The oil tank in a scrap grab's drum is shut by a removable cover, 796 mm across, which weighs 445 kg with the power unit that it carries, and we need the seat between tank and cover, 40 a year. Heights count from the top of a weldable steel ledge in the drum, 750 mm inside and 906 mm outside, on which rain can stand 14 mm deep round the seat; the cover has sixteen 13.5 mm holes on a 760 mm circle, and its flat underside carries a land 680 mm across and 2 mm deep. The joint must stay oil-tight when the grab leans on a pile, and after the cover has been off for service.

The seat has to be flat after welding and stand clear of the rain. I plasma cut a ring from S355 plate, weld it to the ledge, and only then face, groove and tap it, so that weld distortion is cut away.

It is 796 mm outside, like the cover, and 690 mm inside, which leaves 5 mm round the land. At 38 mm high, the joint is 24 mm above standing rain.

The groove is 9.5 mm wide and 5.6 mm deep, with its outer wall at 724 mm. A 7 mm O-ring cord is squeezed by 1.4 mm, or 20%. Between the groove and the M12 threads 12 mm of flat land remain. The sixteen threads are 20 mm deep in blind holes, with 12 mm of steel left under the drill's point.

CAD program (FreeCAD, mm):

```python
"""Deck ring."""

import math
import FreeCAD as App
import Part
from FreeCAD import Vector

DECK_D = 796
DECK_BORE = 690
DECK_T = 38
DECK_ORING, DECK_GROOVE = (710, 7), (9.5, 5.6)  # bore and cord; width and depth
BLIND = {8: (14, 17), 10: (19, 23), 12: (20, 23), 16: (20, 23)}  # tapped and drilled depth of blind holes
BASE_BOLTS = 16
BASE_PCD = 760
COARSE = {8: 1.25, 10: 1.5, 12: 1.75, 16: 2}


def sin(degrees):
    return math.sin(math.radians(degrees))


def cos(degrees):
    return math.cos(math.radians(degrees))


def tan(degrees):
    return math.tan(math.radians(degrees))


def polar(length, degrees):
    return Vector(length * cos(degrees), length * sin(degrees), 0)


def groove(d0, d1, z, width):
    outer = Part.makeCylinder(d1 / 2, width, Vector(0, 0, z))
    return outer.cut(Part.makeCylinder(d0 / 2, width, Vector(0, 0, z)))


def ring_groove(o_ring, size, face):
    """An O-ring's groove in a face that looks up; the ring lies against its outer wall."""
    outside = o_ring[0] + 2 * o_ring[1]
    return groove(outside - 2 * size[0], outside, face - size[1], size[1])


def drilled(d, depth):
    """A blind hole from z = 0 downward, with the drill's point."""
    point = d / 2 / tan(59)
    hole = Part.makeCylinder(d / 2, depth, Vector(0, 0, -depth))
    return hole.fuse(Part.makeCone(0, d / 2, point, Vector(0, 0, -depth - point)))


def tapped(d, pitch, depth, core_depth):
    hole = drilled(round(d - pitch, 1), core_depth)
    return hole.fuse(Part.makeCylinder(d / 2, depth, Vector(0, 0, -depth))).removeSplitter()


def blind(d):
    return tapped(d, COARSE[d], *BLIND[d])


def circle_of(diameter, count, first=0):
    return [polar(diameter / 2, first + k * 360 / count) for k in range(count)]


BASE_HOLES = circle_of(BASE_PCD, BASE_BOLTS, 180 / BASE_BOLTS)

deck = groove(DECK_BORE, DECK_D, 0, DECK_T)
deck = deck.cut(ring_groove(DECK_ORING, DECK_GROOVE, DECK_T))
hole = blind(12)
deck = deck.cut([hole.translated(p + Vector(0, 0, DECK_T)) for p in BASE_HOLES])

result = deck.removeSplitter()
Part.show(result)
```
